A violin fine tuner hangs under the tailpiece from a threaded titanium post. This part clamps it there. Heights are from the wood's underside.

- Post: M3.5 × 0.6, threaded from 1.4 to 7.4 mm.
- Wood: 3 to 5 mm thick. The hole is usually 4.2 mm, sometimes as small as 3.5 mm, and the post should sit centrally in the usual one.
- Above: an 8 mm knob on the same axis, whose underside comes down to 8.0 mm.
- Pull: about 150 N, with no more than 15 MPa on the wood.
- Tightened and removed by finger, without tools.
- Light and resistant to sweat.
- The shop's smallest end mill is 1.5 mm. It makes 4,000 a year.

Two hole sizes call for a nut that works either way up. A 4.15 mm collar, 0.8 mm long, sinks into the usual hole and centres the post. Over a smaller hole the nut goes on flat face down, so both ends of the thread have a lead-in. On 5 mm wood its top is then at 7.6 mm, 0.4 mm below the knob.

The ring is 6 mm across and 1.8 mm thick. Outside a 4.2 mm hole it bears on 11.7 mm², so 150 N gives 13 MPa.

It is titanium grade 2, for weight and sweat. Titanium on titanium can seize, which I accept for a thread turned only at fitting. The 24 grip grooves are milled with the 1.5 mm cutter on the end of a slug. The nut is then turned, tapped and parted off in one chucking. The lead-in at the parted end faces the chuck until then, so it is countersunk afterwards, with the nut held by its rim. Whether fingers reach 150 N is to be tested.

The model, in FreeCAD:

```python
"""Clamp nut, collar down. The origin is on the axis, in the ring's underside, which lies on top of the wood."""

import FreeCAD as App
import Part
from FreeCAD import Vector

KEYHOLE_D = 4.2  # the usual one; 3.5 is the least
POST_D = 3.5
NUT_D, NUT_H = 6.0, 1.8
COLLAR_D, COLLAR_H, COLLAR_CHAMFER = KEYHOLE_D - 0.05, 0.8, 0.1
NUT_MOUTH_D = 3.9
COLLAR_MOUTH_D = 3.6
NUT_FLUTES = 24
RIM_CHAMFER = 0.15
FLUTE_R, FLUTE_DEPTH = 0.75, 0.12  # straight knurl, cut with the smallest end mill


bore, collar, rim = POST_D / 2, COLLAR_D / 2, NUT_D / 2
collar_mouth, nut_mouth = COLLAR_MOUTH_D / 2, NUT_MOUTH_D / 2

profile = [
    (bore, -COLLAR_H + collar_mouth - bore),
    (collar_mouth, -COLLAR_H),
    (collar - COLLAR_CHAMFER, -COLLAR_H),
    (collar, -COLLAR_H + COLLAR_CHAMFER),
    (collar, 0),
    (rim - RIM_CHAMFER, 0),
    (rim, RIM_CHAMFER),
    (rim, NUT_H - RIM_CHAMFER),
    (rim - RIM_CHAMFER, NUT_H),
    (nut_mouth, NUT_H),
    (bore, NUT_H - (nut_mouth - bore)),
]
points = [Vector(x, 0, z) for x, z in profile]
face = Part.Face(Part.makePolygon(points + points[:1]))
nut = face.revolve(Vector(0, 0, 0), Vector(0, 0, 1), 360)

# The straight grooves round the rim.
flute = Part.makeCylinder(FLUTE_R, NUT_H, Vector(rim - FLUTE_DEPTH + FLUTE_R, 0, 0))
for i in range(NUT_FLUTES):
    nut = nut.cut(flute.rotated(Vector(0, 0, 0), Vector(0, 0, 1), i * 360 / NUT_FLUTES))

result = nut
Part.show(result)
```
